Two polyurethane buffers, 80 mm in diameter and 40 high with M12 studs 20 long, end the swing of a robot's lower arm, and they need a support on the inner face of the turret's 25 mm steel cheek. Seen from that cheek's outside, with x to the rear and y up from the shoulder axis, one buffer's base is centred at (254, 39) mm and faces 137.5° from x, the other at (221, -58) and faces 219°; both centres lie 80 mm in from the cheek's inner face, and a moving link leaves 130 mm of depth there. With the drive at its 7,000 N m peak a buffer takes up to 38 kN, in either direction of swing, on 150 machines a year.

The two bases are only 102 mm apart and face about 82° away from each other, so one wedge-shaped block serves both. Two separate brackets would collide behind the buffers.

It is flame-cut from 120 mm S355, since that thickness holds the whole 80 mm buffers, whose far edges lie 120 from the cheek. The outline does the rest: its two front edges are the buffers' seats, at the right angles straight from the cut. The block is at least 25 mm deep at the ends of the seats, and about 85 behind the lower buffer's centre.

A force of 38 kN at 80 mm from the cheek tips the block with 3 kN m, and its full end face gives a long weld to resist that. Each seat has an M12 thread 26 deep for the 20 mm stud. Both are tapped before welding, while the block can still be turned on the drill.

The model, in CadQuery:

```python
"""Arm stop. x and y run from the shoulder axis; z = 0 is the block's free end, and the end at z = 120 is welded to the cheek's inner face."""

from math import acos, atan2, cos, degrees, dist, radians, sin
import cadquery as cq


def polar(length, angle, origin=(0, 0)):
    return origin[0] + length * cos(radians(angle)), origin[1] + length * sin(radians(angle))


CRANK = 300  # crank and forearm tail
LEAN_RANGE = (-40, 75)
OVERRUN = 2.5
ARMS_FOLDED = 31.5  # two more buffers keep the arms between this angle and its supplement
BUFFER_HIGH = 30
SHOULDER_BUFFER_D, SHOULDER_BUFFER_HIGH, SHOULDER_BUFFER_STUD = 80, 40, 12
ARM_STOP, ARM_STOP_T, ARM_STOP_BACK, ARM_STOP_TAP = 80, 120, 25, 26  # one block on the near cheek carries both shoulder buffers
DOG_RIM = [(0, 0, 95), (235, -22, 0), (235, 22, 0)]
DOG_ANGLE = 160
DOG_LEVER = 184
PAD_AT = 200
PAD_T = 40
LINK_EYE_R = 46
REAR_WEB = CRANK * sin(radians(ARMS_FOLDED)) - LINK_EYE_R - BUFFER_HIGH  # lies parallel to the link, whose eyes meet its two buffers


def tangent(a, b):
    """The straight edge from circle a to circle b, each (x, y, r), anticlockwise; a negative r is a hollow."""
    normal = degrees(atan2(b[1] - a[1], b[0] - a[0]) - acos((a[2] - b[2]) / dist(a[:2], b[:2])))
    return polar(a[2], normal, a), polar(b[2], normal, b), normal


def stop_seats():
    """The middle of each shoulder buffer's base, from the shoulder, and the way it faces: to the arm's pad, and to the dog."""
    arm = 90 + LEAN_RANGE[0] - OVERRUN
    flank = 90 + LEAN_RANGE[1] + OVERRUN + DOG_ANGLE + tangent(DOG_RIM[2], DOG_RIM[0])[2]
    return [(polar(REAR_WEB + PAD_T + SHOULDER_BUFFER_HIGH, arm - 90, polar(PAD_AT, arm)), arm + 90),
            (polar(DOG_RIM[0][2] + SHOULDER_BUFFER_HIGH, flank, polar(DOG_LEVER, flank - 90)), flank + 180)]


ARM_STOP_SEATS = [cq.Plane(origin=(*at, ARM_STOP_T - ARM_STOP), xDir=(0, 0, 1), normal=(*polar(1, facing), 0))
                  for at, facing in stop_seats()]

((pad, pad_way), (dog, dog_way)), r = stop_seats(), SHOULDER_BUFFER_D / 2
pad_end, dog_end = polar(r + 5, pad_way - 90, pad), polar(r + 5, dog_way + 90, dog)
block = (
    cq.Workplane("XY")
    .polyline([
        polar(r - 2, dog_way - 90, dog),
        dog_end,
        polar(-ARM_STOP_BACK, dog_way, dog_end),
        polar(-ARM_STOP_BACK, pad_way, pad_end),
        pad_end,
        polar(2 * r, pad_way + 90, pad),
    ])
    .close()
    .extrude(ARM_STOP_T)
)
for seat in ARM_STOP_SEATS:
    block = block.cut(cq.Workplane(seat).circle(SHOULDER_BUFFER_STUD / 2).extrude(-ARM_STOP_TAP))

result = block
```
